This carrier swings three live copper bars through 32° about a 100 mm insulating shaft, in oil at up to 100 °C, and must insulate them from each other and from its earthed drive pin at 140 kV, which takes 56 mm of oil. Heights count from its lower end: bushes of 107.9 mm enter 20 mm into both ends, which lie 306 mm apart; the bars stand 120° apart between heights 5 and 120, each with two M8 threads at radius 114, heights 45 and 80, in a side face 7 mm anticlockwise of its radial centre plane. The 16 mm pin comes down blind to height 267 at radius 135, 27.75° anticlockwise of one bar, and pushes with up to about 274 N, while 6 fingers slide and 6 climb the ramps of their contacts, 2.5 mm in 6 (44 N × (6 × 0.2 friction + 6 × 0.67 on the ramps) × 0.161 m / 0.135 m); the carrier is lowered past contacts at radius 154, and a roller sweeps above height 300 outside radius 71; 300 a year.

Three bars at different phases and one earthed pin have to turn as one, so the body between them must itself be the insulator. I cast it in epoxy under vacuum: sleeve, three wings and drive arm come out of the mould in one piece, with no metal joints between the phases.

The sleeve is 122 outside. Its core draws upward, so the bore widens from 102 to 107 and clears the shaft everywhere. The two bush seats, 108 by 21 deep, are bored afterwards, which leaves 7 mm of wall round them.

Each wing is 12 thick and lies against the side of its bar, with two 9 mm holes. From one phase to the next the surface path runs in along a wing, round the sleeve and out again, some 200 mm.

The arm sits at height 270, 150 mm above the bars. It is 16 thick and about 79 wide at the sleeve, where 274 N × 74 mm gives about 1.2 MPa, little for cast epoxy. Its hole of 16.25 has a 2 mm lead-in, since the pin arrives unseen. The arm ends at radius 152 and so passes the contacts.

The model, in OpenSCAD:

```openscad
// Selector carrier.

$fn = 180;
eps = 0.1;

CLEARANCE_M8 = 9;  // holes for screws
INPUT_R = 122;
INPUT_AZ = 170;
GROUP_AZ = [-101, 19, 139];
THROW = 32;  // degrees from plus to minus
FINGER_W = 14;
COLLAR_Z = 1307;
COLLAR_H = 20;
SLEEVE_TOP = 1636;
SLEEVE_R = 61;
SLEEVE_CORE_R = [51, 53.5];
SLEEVE_BORE_R = 54;
SLEEVE_SEAT_L = 21;
BUSH_LIP = 3;
SLEEVE_Z = COLLAR_Z + COLLAR_H + BUSH_LIP;
SLEEVE_L = SLEEVE_TOP - SLEEVE_Z;
BRIDGE_R = 114;
BRIDGE_BOLT_Z = [1375, 1410];
WING_T = 12;
ARM_R = 135;
ARM_Z = 1600;
ARM_T = 16;
ARM_PIN_D = 16;
DIAL_R = 108;
DIAL_CENTRES = 110;

// The angle of a triangle between its sides a and b.
function corner(a, b, opposite) = acos((a * a + b * b - opposite * opposite) / (2 * a * b));

DIAL_AZ = INPUT_AZ + corner(INPUT_R, DIAL_R, DIAL_CENTRES);
FORK_AZ = DIAL_AZ - THROW / 2;
BRIDGE_AZ = GROUP_AZ[0] - THROW / 2;

function xy(p) = [p[0], p[1]];
function unit(v) = v / norm(v);

// The arc that rounds corner p between its neighbours a and b.
function rounded(a, p, b, r, steps = 24) =
    let (
        u = unit(a - p),
        v = unit(b - p),
        half = acos(u * v) / 2,
        centre = p + unit(u + v) * r / sin(half),
        from = p + u * r / tan(half) - centre,
        start = atan2(from[1], from[0])
    )
    [for (k = [0 : steps])
        let (t = start + k * (180 - 2 * half) / steps)
        centre + r * [cos(t), sin(t)]];

// A closed convex outline, counterclockwise; a third number rounds that corner.
module outline(points) {
    n = len(points);
    polygon([for (i = [0 : n - 1])
        let (p = points[i])
        each len(p) > 2
            ? rounded(xy(points[(i + n - 1) % n]), xy(p), xy(points[(i + 1) % n]), p[2])
            : [p]]);
}

// A bore down from z = 0, with a lead-in.
module seat(diameter, depth, lead = 1) {
    translate([0, 0, -depth - eps])
        cylinder(d = diameter, h = depth + 2 * eps);
    translate([0, 0, -lead])
        cylinder(r1 = diameter / 2, r2 = diameter / 2 + lead + 0.5, h = lead + 0.5);
}

module wing() {
    low = BRIDGE_BOLT_Z[0] - SLEEVE_Z;
    high = BRIDGE_BOLT_Z[1] - SLEEVE_Z;
    translate([0, FINGER_W / 2 + WING_T, 0])
        rotate([90, 0, 0])
            linear_extrude(WING_T)
                outline([
                    [52, low - 40],
                    [BRIDGE_R + 11, low - 14, 8],
                    [BRIDGE_R + 11, high + 14, 8],
                    [52, high + 55]
                ]);
}

module at_arm() {
    translate([0, 0, ARM_Z - SLEEVE_Z])
        rotate([0, 0, FORK_AZ + 180 - BRIDGE_AZ])
            children();
}

module selector_carrier_casting() {
    difference() {
        union() {
            cylinder(r = SLEEVE_R, h = SLEEVE_L);
            for (k = [0 : 2])
                rotate([0, 0, k * 120])
                    wing();
            at_arm()
                linear_extrude(ARM_T)
                    outline([
                        [30, -48],
                        [ARM_R + 17, -14, 12],
                        [ARM_R + 17, 14, 12],
                        [30, 48]
                    ]);
        }
        // the core draws upward
        core_slope = (SLEEVE_CORE_R[1] - SLEEVE_CORE_R[0]) / SLEEVE_L;
        translate([0, 0, -eps])
            cylinder(r1 = SLEEVE_CORE_R[0] - eps * core_slope,
                     r2 = SLEEVE_CORE_R[1] + eps * core_slope,
                     h = SLEEVE_L + 2 * eps);
        at_arm()
            translate([ARM_R, 0, ARM_T])
                seat(ARM_PIN_D + 0.25, ARM_T, 2);
    }
}

difference() {
    selector_carrier_casting();
    for (z = [-eps, SLEEVE_L - SLEEVE_SEAT_L])
        translate([0, 0, z])
            cylinder(r = SLEEVE_BORE_R, h = SLEEVE_SEAT_L + eps);
    for (k = [0 : 2], z = BRIDGE_BOLT_Z)
        rotate([0, 0, k * 120])
            translate([BRIDGE_R, FINGER_W / 2 + WING_T + eps, z - SLEEVE_Z])
                rotate([90, 0, 0])
                    cylinder(d = CLEARANCE_M8, h = WING_T + 2 * eps);
}
```
